Each arm of the spraying drone ends in a housing that carries the rotor motor and shelters its electronics. Origin on the rotor's axis; z up; the arm comes from -x.

- Arm: a 30 mm carbon tube ending at x = -88, with leads and a hose inside. It must come off and must not turn.
- Motor: its 58 mm foot stands at z = 18, with a 34 mm spigot 1.8 mm long and four M4 holes on a 42 mm circle, at 45 degrees to the arm. Its lower bearing, 28 mm across, stands 0.2 mm out of the spigot, down to z = 16. Its shaft and circlip, 18 mm across, reach down to z = 12.5. Its leads pass a grommet in a 12 mm hole, 37.5 mm out at 215 degrees.
- Cover: a 101 mm disc at z = -18, with three M3 screws 44.5 mm out at 0, 120 and 240 degrees. On it stand a 30 x 62 mm controller, 21 mm high and centred at x = 22, and a 26 x 14 x 7 mm driver.

Lift is 132 N; knocks from below twist it on the arm with 28 N m. Outdoors, with chemicals; 1,200 a year.

A round box that flows into a tube socket suits casting, and 1,200 a year pays for a gravity die. I use A356, parted at mid-height with 2 degrees of draft, and powder coat it.

The box is 105 mm across and open below, with a 98 mm room that tapers by 1 degree. Its walls are about 3 to 4 mm. Three bosses in the room take the cover's screws. The roof is 3 mm thick, with a shallow recess that centres the motor's spigot and a 24 mm hole that clears the shaft and circlip.

The socket holds 60 mm of tube in a 30.05 mm bore. Lift bends its mouth with 132 x 0.148 = 19.5 N m. A saw slit, 1.6 mm wide, and a lug with an M4 pinch screw close it on the tube. The slit is cut by a 63 mm saw, with its axis at z = -43.5 and going 14 mm in from the mouth. A 40 mm saw has a 10 mm bore, and for the same slit its axis would pass only 4.5 mm below the lug, so the arbor would hit it. The larger saw's axis passes 16 mm below, which clears its 16 mm arbor with collars up to 30 mm across. Two 4.1 mm holes underneath take rivets, so the pod can't turn on the tube. They are drilled out to take it off, and it goes back at the same angle.

A cored 24 mm way leads the cables and the hose from the tube into the room.

CAD program (build123d, mm):

```python
"""Pod base."""

import functools
import math
from build123d import *

TUBE_D = 30
BOND = 0.1  # play of a bonded seat; the clamped socket here has half of it
LEAD_IN = 0.5
CLEAR = {2: 2.4, 3: 3.4, 4: 4.5, 5: 5.5}
PITCH = {2: 0.4, 3: 0.5, 4: 0.7, 5: 0.8}
RIVET_HOLE = 4.1
CAST_DRAFT = 2
POD_D, POD_HALF, POD_WALL = 105, 18, 3
SOCKET_D, SOCKET_END, SOCKET_DEPTH = 35, -148, 60
FLARE_X, FLARE_W = (-82, -36), 72
LUG_X, LUG_Z, LUG_R, LUG_W, PINCH_HEAD, PINCH_SLIT = -141, -22, 5.5, 16, 8, 1.6
SLIT_SAW = (63, -43.5, 14)  # its diameter, the height of its axis, and how far that goes in; the arbor passes below the lug
POD_RIVETS_X = (-110, -97)
POD_ROOM_D, CORE_DRAFT, POD_WAY_D, DECK_HOLE = 98, 1, 24, 24
PHASE_HOLE, PHASE_ANGLE = (37.5, 12), 215  # from the axis, and across
COVER_SCREW_R = 44.5
COVER_THREAD = 8
BEARING_Z = (16, 33.5)
MOTOR_SPIGOT = 34
MOTOR_SCREW_R = 21
LOW = (Align.CENTER, Align.CENTER, Align.MIN)
HIGH = (Align.CENTER, Align.CENTER, Align.MAX)
ALONG_X, OVER = Rot(0, 90, 0), Rot(0, 180, 0)


def mirrored(points):
    return [(-x, y) for x, y in reversed(points)]


def on_circle(radius, angles):
    return [(radius * math.cos(math.radians(a)), radius * math.sin(math.radians(a))) for a in angles]


def turned(points):
    """A solid of revolution about z from its (radius, height) corners; a third number rounds the corner."""
    with BuildPart() as solid:
        with BuildSketch(Plane.XZ) as section:
            Polygon(*[corner[:2] for corner in points], align=None)
            for r, z, blend in (corner for corner in points if len(corner) > 2):
                fillet(section.vertices().sort_by_distance((r, z))[0], blend)
        revolve(axis=Axis.Z)
    return solid.part


@functools.cache
def tapped_hole(d, depth, core=None, drilled=None):
    """A blind tapped hole going down from z = 0, with the drill's run-out and point."""
    core = core or d - PITCH[d]
    drilled = drilled or depth + 3 * PITCH[d]
    return turned([(0, 0), (d / 2, 0), (d / 2, -depth), (core / 2, -depth), (core / 2, -drilled), (0, -drilled - 0.3 * core)])


def seat(d, depth):
    """A flat-bottomed bore going down from z = 0, with its lead-in."""
    return turned([(0, 0), (d / 2 + LEAD_IN, 0), (d / 2, -LEAD_IN), (d / 2, -depth), (0, -depth)])


POD_ROOF = POD_HALF - POD_WALL
COVER_SCREWS = on_circle(COVER_SCREW_R, (0, 120, 240))
MOTOR_SCREWS = on_circle(MOTOR_SCREW_R, (45, 135, 225, 315))
PHASE_AT, = on_circle(PHASE_HOLE[0], [PHASE_ANGLE])
PINCH_SEAT = LUG_W / 2 - 1


def pod_blank(stock=0):
    """The pod's outside, with so much stock on the faces that are machined. It parts on z = 0."""
    lean = math.tan(math.radians(CAST_DRAFT))
    high = POD_HALF + stock
    with BuildPart() as lug:
        with BuildSketch(Plane.XZ) as side:
            Polygon((SOCKET_END + 0.4, -12), (LUG_X - LUG_R, LUG_Z - LUG_R), (LUG_X + LUG_R - 1, LUG_Z - LUG_R), (LUG_X + 14, -12), align=None)
            fillet(side.vertices().group_by(Axis.Y)[0], LUG_R - 1)
        extrude(amount=LUG_W, both=True)
        with BuildSketch(Plane.YZ):
            flank = [(LUG_W / 2 - 8 * lean, LUG_Z - 8), (LUG_W / 2 + 12 * lean, LUG_Z + 12)]
            Polygon(*flank, *mirrored(flank), align=None)
        extrude(amount=SOCKET_END, mode=Mode.INTERSECT)
    with BuildPart() as blank:
        add(turned([(0, -high), (POD_D / 2 - high * lean, -high), (POD_D / 2, 0), (POD_D / 2 - high * lean, high), (0, high)]))
        for x, half_width in zip(FLARE_X, (SOCKET_D / 2, FLARE_W / 2)):
            with BuildSketch(Plane.YZ.offset(x)):
                Ellipse(half_width, SOCKET_D / 2)
        loft(ruled=True)
        with BuildSketch(Plane.YZ.offset(FLARE_X[0])):
            Circle(SOCKET_D / 2)
        extrude(amount=SOCKET_END - stock - FLARE_X[0])
        add(lug.part)
    return blank.part


def pod_room():
    """The room for the speed controller, open below, between three screw bosses."""
    lean, low, wide = math.tan(math.radians(CORE_DRAFT)), -POD_HALF - 2, POD_ROOM_D / 2
    with BuildPart() as room:
        add(turned([(0, low), (wide, low), (wide - (POD_ROOF - low) * lean, POD_ROOF), (0, POD_ROOF)]))
        fillet(room.edges().group_by(Axis.Z)[-1], 2)
        with Locations(*[(x, y, low) for x, y in on_circle(COVER_SCREW_R + 1, (0, 120, 240))]):
            Cone(5, 5 + (POD_ROOF - low) * lean, POD_ROOF - low, align=LOW, mode=Mode.SUBTRACT)
    return room.part


def pod_way():
    """The cored way from the tube's end into the room."""
    start = SOCKET_END + SOCKET_DEPTH - 1
    with BuildPart() as way:
        with Locations(Pos(start, 0, 0) * ALONG_X):
            Cone(POD_WAY_D / 2 + 0.8, POD_WAY_D / 2, -start - 42, align=LOW)
    return way.part


with BuildPart() as pod:
    add(pod_blank())
    add([pod_room(), pod_way()], mode=Mode.SUBTRACT)
    with Locations(Pos(SOCKET_END, 0, 0) * Rot(0, -90, 0)):
        add(seat(TUBE_D + BOND / 2, SOCKET_DEPTH), mode=Mode.SUBTRACT)
    with Locations((0, 0, POD_HALF)):
        add(seat(MOTOR_SPIGOT, POD_HALF - BEARING_Z[0]), mode=Mode.SUBTRACT)
    with BuildSketch(Plane.XY.offset(POD_ROOF)):
        Circle(DECK_HOLE / 2)
        with Locations(*MOTOR_SCREWS):
            Circle(CLEAR[4] / 2)
        with Locations(PHASE_AT):
            Circle(PHASE_HOLE[1] / 2)
    extrude(amount=POD_WALL, mode=Mode.SUBTRACT)
    with Locations(*[Pos(x, y, -POD_HALF) * OVER for x, y in COVER_SCREWS]):
        add(tapped_hole(3, COVER_THREAD), mode=Mode.SUBTRACT)
    with Locations(*[(x, 0, 0) for x in POD_RIVETS_X]):
        Cylinder(RIVET_HOLE / 2, SOCKET_D, align=HIGH, mode=Mode.SUBTRACT)
    with Locations(Pos(LUG_X, 0, LUG_Z) * Rot(90, 0, 0)):
        Cylinder(4 / 2, LUG_W, align=HIGH, mode=Mode.SUBTRACT)
        Cylinder(CLEAR[4] / 2, LUG_W, align=LOW, mode=Mode.SUBTRACT)
        with Locations((0, 0, PINCH_SEAT)):
            Cylinder(PINCH_HEAD / 2, LUG_W, align=LOW, mode=Mode.SUBTRACT)
    with BuildSketch(Plane.XZ):
        with Locations((SOCKET_END, SLIT_SAW[1])):
            SlotCenterToCenter(2 * SLIT_SAW[2], SLIT_SAW[0])
    extrude(amount=PINCH_SLIT / 2, both=True, mode=Mode.SUBTRACT)

result = pod.part
```
